The rear opening in a tug's load deck needs a cover that lifts off for service. The opening is 390 mm across (x) and 212 mm long (y), with its centre as datum. Ledges lie 3 mm below the deck surface, from 178 mm either side of the centre outward, with M4 threads at (±186, ±76). The front edge also rests on a wall; the rear edge has no support.

A 30 mm steel pin rises 50 mm through the cover at (0, 1), sealed by a bought wiper ring that snaps into a 36 mm hole in 3 mm sheet. Boxes slide over the deck, so the cover must lie flush, and its share of their weight is 350 N, spread. We build 300 a year for dry indoor stores.

Ledge depth and wiper ring both ask for 3 mm, so the question is whether a flat sheet is strong enough. Taken as a strip between the ledges, 350 N over 356 mm gives 15.6 N m. Across the wiper hole 175 mm of width is left, and the stress is 59 MPa. S235 carries that without ribs or folds.

The sheet is laser-cut to 389 x 211 mm, which leaves 0.5 mm all round. The four M4 screws are countersunk so that boxes slide over them. Their holes are 4.8 mm, a little over the usual clearance, and powder coat covers the steel.

With the screws out, a flush lid offers no edge to hold. A 25 mm finger hole at (-140, 61) lets one hand lift it, away from the pin and the ledges.

The part in CadQuery (millimetres):

```python
"""Pin lid."""

import cadquery as cq

SKIN = 3
WEB = 4
SUNK = 2.24  # head of an ISO 10642 screw, in diameters
BOTH = (-1, 1)
HALF = 225
FLANGE = 30
SEAM = -460  # front end of the first of the deck's three lids; this one is the last
BELLY_Y = 65
STEP_Y = 500
DRIVE_Y = BELLY_Y
DRIVE_BAY = 436
BULKHEAD_Y = (DRIVE_Y - DRIVE_BAY / 2 - WEB, DRIVE_Y + DRIVE_BAY / 2)  # front faces
LID_GAP, LID_SCREW_X, LID_SCREW_END, LID_HOLE = 0.5, 186, 30, 4.8
LID_SEAMS = (SEAM, BULKHEAD_Y[0] + WEB / 2, BULKHEAD_Y[1] + WEB / 2, STEP_Y - SKIN)
LID_ROWS = (3, 3, 2)
FINGER_HOLE, FINGER_AT = 25, (-140, 45)  # across, and from each lid's rear end
PIN_Y = (BULKHEAD_Y[1] + WEB + STEP_Y - SKIN) / 2
WIPER_HOLE = 36


def lid_rows(lid):
    first, last = LID_SEAMS[lid] + LID_SCREW_END, LID_SEAMS[lid + 1] - LID_SCREW_END
    return [first + k * (last - first) / (LID_ROWS[lid] - 1) for k in range(LID_ROWS[lid])]


def lid(number):
    start, end = LID_SEAMS[number:number + 2]
    return (
        cq.Workplane("XY")
        .rect(2 * (HALF - FLANGE - LID_GAP), end - start - 2 * LID_GAP)
        .extrude(-SKIN)
        .edges("|Z")
        .fillet(2)
        .pushPoints([(side * LID_SCREW_X, y - (start + end) / 2) for side in BOTH for y in lid_rows(number)])
        .cskHole(LID_HOLE, SUNK * 4, 90)
        .pushPoints([(FINGER_AT[0], (end - start) / 2 - FINGER_AT[1])])
        .hole(FINGER_HOLE)
    )


plate = lid(2).pushPoints([(0, PIN_Y - sum(LID_SEAMS[2:]) / 2)]).hole(WIPER_HOLE)

result = plate
```
